- Lines the hand opening in a pool robot's nose, frames its light and catches the lid's latch.
- Datum: centreline, y aft from the craft's middle, z above ground.
- It lies on a shell face through y = -130, z = 206.5 that falls 20 degrees forward. The hole there spans x = ±158, y = -209 to -123.
- Below, a collar at z = 177 continues the hand opening: 210 mm wide, y = -195 to -148.
- Screws (2.9 mm) from below: x = ±99.5, y = -196.6, z = 168; x = ±60, y = -136, z = 187.
- Lens: 196 x 4.1 mm on an arc of 1,000 mm radius, its middle at y = -208.
- Lid's front edge: y = -128, its underside z = 203. Latch hooks at x = ±15 to ±18.6 point aft from y = -135 to -131.8, tops at z = 196, on a stem that ends at z = 189.5, and swing forward to open. Pull: 20 N.
- The robot, 4.5 kg, is carried by this opening.
- Full sun; wet hands. 20,000 a year.

This piece is seen and touched, and stands in the sun, so it is moulded in ASA. A 2.5 mm plate lies on the sloping shell and overlaps the hole, to x = 167 at its widest, which hides the cut edge.

From the plate a funnel leads down to the collar. Its walls are 2.5 mm thick at the front and round the foot, but thin to about 1.6 mm square to the face where the sides flare most, which ASA still fills. It narrows from 66 to 47 mm fore and aft, so fingers find their way in and no sharp joint faces them. Were the robot's whole 44 N to hang on the funnel's front wall, 5.5 mm deep under the plate, across 80 mm of fingers, it would bend at 44 x 5.5 / (80 x 2.5² / 6) = 2.9 MPa; ASA yields at about 40 MPa.

Left sharp, the opening's front rim would be an edge of under 80 degrees, just where a carrying hand bears. It is rounded by 1 mm, and so is the plate's outer edge at the sides. The rim's radius ends at y = -164, where the funnel's flare has opened the corner to about 120 degrees, so the step left there is about 0.15 mm. Along the lid, where the strip behind the opening is little over 1 mm wide, a bevel 0.3 mm deep breaks the edge. It takes 0.2 mm of the strip, where a 0.3 mm radius would take 0.4 mm, and deepens to about 1 mm toward the plate's rear corners, as the plate rises. Along the lens the edge stays as it is, since a radius would open a groove there.

At the rear a pocket 67 mm wide gives fingers room at the latch. A ledge there stands 5 mm out at z = 196.6, just 0.6 mm above the hooks, which reach 2.7 mm under it. Its upper front leans 30 degrees from upright, so the hooks ride over it and the lid clicks shut.

The front edge is cut back along the lens's arc. Four blind bosses take the screws from below, so none shows.

The model, in CadQuery:

```python
"""Handle insert."""

from math import cos, hypot, radians, sqrt, tan
import cadquery as cq

WALL = 2.5
DRAFT = 1.0
PILOT = 2.3
BOSS = 6.5
BROW_Y, BROW_Z, BROW_ANGLE = -130, 206.5, 20  # the nose's sloping top
LID_EDGE = (230.5, (168.5, 226), (180.5, 25), (173, -128), 26, 22)
LID_GAP = 1.2
TRAY_Z = 203
STEM_X, STEM_Y, STEM_Z = 19, -135, 189.5
CATCH_Z = 196.6
HOOK_RAMP = 30
NOTCH_X = 33.5
INSERT_EDGE = [(0, -211), (52, -209.7), (98, -206.1), (116, -202.7), (128, -196), (139, -184), (151, -165), (162, -148), (167, -136), (165, -129), (156, -124), (120, -122), (0, -122)]
FUNNEL_TOP = [(0, -196), (50, -195), (86, -192.5), (107, -188), (121, -180), (134, -166), (146, -149), (151, -138), (147, -132), (134, -130.3), (70, -130), (0, -130)]
FUNNEL_FOOT = [(0, -195), (45, -194), (74, -192), (90, -188.5), (99, -182.5), (103.5, -173), (105, -163), (104, -156), (100, -151), (91, -148.5), (50, -148), (0, -148)]
COLLAR_Z = 177
LIGHT_X, LIGHT_Y, LIGHT_R, LIGHT_WIDTH = 98, -208, 1000, 4
HOOD_SCREWS = [(99.5, -196.6, 168), (60, -136, 187)]  # x, y, level of the joint
EDGE_R, RIM_END = 1, -164  # rounds the plate's outer edge, and the opening's rim forward of that y


def both(places):
    """Port places, and their twins to starboard."""
    return [(side * x, *rest) for side in (1, -1) for x, *rest in places]


def lean(height, draft=DRAFT):
    return abs(height) * tan(radians(draft))


def across(profile, half_width):
    """A (y, z) profile drawn straight along x, to both sides."""
    return cq.Workplane("YZ").polyline(profile).close().extrude(half_width, both=True)


def block(x0, x1, y0, y1, z0, z1):
    return cq.Workplane("XY", origin=(x0, y0, z0)).box(x1 - x0, y1 - y0, z1 - z0, centered=False)


def boss(at):
    """A screw boss from the joint up into the sloping top."""
    height = brow(at[1], 1) - at[2]
    cone = cq.Solid.makeCone(BOSS / 2, BOSS / 2 + lean(height), height, cq.Vector(*at))
    return cq.Workplane(obj=cone).intersect(under_brow(1))


def pilot(at, depth):
    """A pilot hole with its lead-in."""
    r = PILOT / 2
    profile = [(0, -1), (r + 0.4, -1), (r + 0.4, 0), (r + 0.05, 0.6), (r + 0.05 - lean(depth, 0.6), depth), (0, depth)]
    return cq.Workplane("XZ").polyline(profile).close().revolve(360, (0, 0, 0), (0, 1, 0)).translate(at)


def ring(points, like):
    """A smooth closed wire through port points (x, y, z) from stem to stern, and their twins; like gives their spacing."""
    run = [0]
    for a, b in zip(like, like[1:]):
        run.append(run[-1] + hypot(b[0] - a[0], b[1] - a[1]))
    out, home = cq.Vector(1, 0, 0), cq.Vector(-1, 0, 0)
    port = cq.Edge.makeSpline([cq.Vector(*p) for p in points], tangents=[out, home], parameters=run, scale=False)
    back = cq.Edge.makeSpline(
        [cq.Vector(-x, y, z) for x, y, z in points[::-1]],
        tangents=[home, out],
        parameters=[run[-1] - s for s in run[::-1]],
        scale=False,
    )
    return cq.Wire.assembleEdges([port, back])


def outward(points, k):
    """The outward normal in plan at point k of a half outline."""
    if k in (0, len(points) - 1):
        return cq.Vector(0, 1 if k else -1, 0)
    a, p, b = (cq.Vector(q[0], q[1], 0) for q in points[k - 1:k + 2])
    way = (p - a).normalized() * (b - p).Length + (b - p).normalized() * (p - a).Length
    return cq.Vector(way.y, -way.x, 0).normalized()


def grown(points, by):
    return [(x + outward(points, k).x * by, y + outward(points, k).y * by) for k, (x, y) in enumerate(points)]


def ring_prism(points, z0, z1, draft=DRAFT):
    wires = [ring([(x, y, z) for x, y in grown(points, -lean(z - z0, draft))], points) for z in (z0, z1)]
    return cq.Workplane(obj=cq.Solid.makeLoft(wires, True))


def brow(y, lift=0):
    """The height of the nose's sloping top, or of a plane that far above it."""
    return BROW_Z + (y - BROW_Y) * tan(radians(BROW_ANGLE)) + lift / cos(radians(BROW_ANGLE))


def under_brow(lift, depth=60):
    return across([(-240, brow(-240, lift)), (-100, brow(-100, lift)), (-100, brow(-100, lift - depth)), (-240, brow(-240, lift - depth))], 200)


def lid_wire(edge, z, grow=0):
    rear, rear_corner, middle, front_corner, rear_radius, front_radius = edge

    def arc(*points):
        return cq.Edge.makeThreePointArc(*(cq.Vector(x, y, 0) for x, y in points))

    def moved(point, come, go):
        spot = point + (come + go).cross(cq.Vector(0, 0, 1)) * (grow / (1 + come.dot(go)))
        return spot.x, spot.y

    side = arc(front_corner, middle, rear_corner)
    stern = arc(rear_corner, (0, rear), (-rear_corner[0], rear_corner[1]))
    x1, y1 = moved(cq.Vector(*rear_corner, 0), side.tangentAt(1), stern.tangentAt(0))
    x2, y2 = moved(side.positionAt(0.5), side.tangentAt(0.5), side.tangentAt(0.5))
    x3, y3 = moved(cq.Vector(*front_corner, 0), cq.Vector(1, 0, 0), side.tangentAt(0))
    wire = cq.Wire.assembleEdges([
        arc((x3, y3), (x2, y2), (x1, y1)),
        arc((x1, y1), (0, rear + grow), (-x1, y1)),
        arc((-x1, y1), (-x2, y2), (-x3, y3)),
        cq.Edge.makeLine(cq.Vector(-x3, y3, 0), cq.Vector(x3, y3, 0)),
    ])
    wire = wire.fillet2D(rear_radius + grow, [v for v in wire.Vertices() if v.Y > 0])
    wire = wire.fillet2D(front_radius + grow, [v for v in wire.Vertices() if v.Y < 0])
    return wire.moved(cq.Location(cq.Vector(0, 0, z)))


def lid_prism(edge, z0, z1, grow=0, draft=DRAFT):
    """The lid's outline from z0 to z1, narrowing by the draft."""
    wires = [lid_wire(edge, z0, grow), lid_wire(edge, z1, grow - lean(z1 - z0, draft))]
    return cq.Workplane(obj=cq.Solid.makeLoft(wires, True))


def handle_funnel(wall=0):
    """The finger opening, from above the brow down to the collar."""
    top = [(x, y, brow(y, WALL + 0.3 - wall * 0.5)) for x, y in grown(FUNNEL_TOP, wall * 1.05)]
    foot = [(x, y, COLLAR_Z - 0.1 * (not wall)) for x, y in grown(FUNNEL_FOOT, wall)]
    belly = lambda y: 0.35 * min(max((y + 185) / 35, 0), 1)
    waist = [(a[0] + (b[0] - a[0]) * (0.5 + belly(a[1]) * 0.6), a[1] + (b[1] - a[1]) * (0.5 + belly(a[1])), (a[2] + b[2]) / 2) for a, b in zip(top, foot)]
    return cq.Workplane(obj=cq.Solid.makeLoft([ring(points, FUNNEL_TOP) for points in (foot, waist, top)]))


def arc_strip(y, half_length, width, z):
    """A strip along the light bar's arc, whose middle lies at y."""
    radius = LIGHT_R - (y - LIGHT_Y)
    spot = lambda x, out: cq.Vector(x * (radius + out) / radius, LIGHT_Y + LIGHT_R - sqrt(radius**2 - x * x) * (radius + out) / radius, z)
    end, w = half_length - width / 2, width / 2
    sides = [[spot(-end, w), spot(0, w), spot(end, w)], [spot(end, w), spot(half_length, 0), spot(end, -w)], [spot(end, -w), spot(0, -w), spot(-end, -w)], [spot(-end, -w), spot(-half_length, 0), spot(-end, w)]]
    return cq.Wire.assembleEdges([cq.Edge.makeThreePointArc(*side) for side in sides])


def arc_bar(y, half_length, width, z0, z1, draft=DRAFT):
    less = lean(z1 - z0, draft)
    wires = [arc_strip(y, half_length, width, z0), arc_strip(y, half_length - less, width - 2 * less, z1)]
    return cq.Workplane(obj=cq.Solid.makeLoft(wires, True))


def latch_pocket(wall=0):
    z0, z1 = STEM_Z - 3 - wall, 214

    def section(z, grow):
        x, y0, y1 = NOTCH_X + grow, -152 - grow, -129.5 + grow
        wire = cq.Wire.makePolygon([cq.Vector(*p, z) for p in [(-x, y0), (x, y0), (x, y1), (-x, y1)]], close=True)
        return wire.fillet2D(5 + grow, wire.Vertices())

    return cq.Workplane(obj=cq.Solid.makeLoft([section(z0, wall), section(z1, wall + lean(z1 - z0, 1.5))], True))


def ledge_window():
    return (
        cq.Workplane("XY", origin=(0, (STEM_Y - 128.7) / 2, STEM_Z - 8))
        .rect(2 * (STEM_X + 3.5), -128.7 - STEM_Y)
        .extrude(CATCH_Z - (STEM_Z - 8), taper=2)
    )


def top_edges(body):
    """The edges of the plate's sloping top."""
    return body.faces().filter(lambda f: f.normalAt().z > 0.9).sort(lambda f: f.Area())[-1].edges()


def make_handle_insert():
    plate = ring_prism(INSERT_EDGE, 170, 220, 0.6).intersect(under_brow(WALL, WALL))
    nose = block(-170, 170, -215, RIM_END, 160, 215)

    lining = top_edges(plate).fillet(EDGE_R)
    lining = lining.union(handle_funnel(WALL))
    lining = lining.union(latch_pocket(WALL).intersect(under_brow(0)).intersect(block(-50, 50, -149, -120, 170, 215)))
    for at in both(HOOD_SCREWS):
        lining = lining.union(boss(at))

    lining = (
        lining.cut(handle_funnel())
        .cut(latch_pocket())
        .cut(lid_prism(LID_EDGE, TRAY_Z - 0.6, 225, LID_GAP, -DRAFT))
    )
    ledge = across([(-129, CATCH_Z), (STEM_Y + 0.5, CATCH_Z), (STEM_Y + 0.5, CATCH_Z + 0.6), (STEM_Y + 0.5 + lean(2.6, HOOK_RAMP), CATCH_Z + 3.2), (-129, CATCH_Z + 3.2)], STEM_X + 2)
    lining = (
        lining.union(ledge)  # the latch's ledge
        .cut(ledge_window())
        .cut(arc_bar(LIGHT_Y, LIGHT_X + 0.2, LIGHT_WIDTH + 0.3, 174, 190, -DRAFT))
        .cut(arc_bar(LIGHT_Y - 3, LIGHT_X, 7, 174, 190, -DRAFT))
    )
    for at in both(HOOD_SCREWS):
        lining = lining.cut(pilot(at, 11.5))

    # The opening's rim is rounded in front only, so that part is taken off, rounded and put back
    front = lining.intersect(nose)
    rim = top_edges(front).filter(lambda e: e.Length() > 100 and e.Center().y > -200)
    return lining.cut(nose).union(rim.fillet(EDGE_R))


result = make_handle_insert()
```
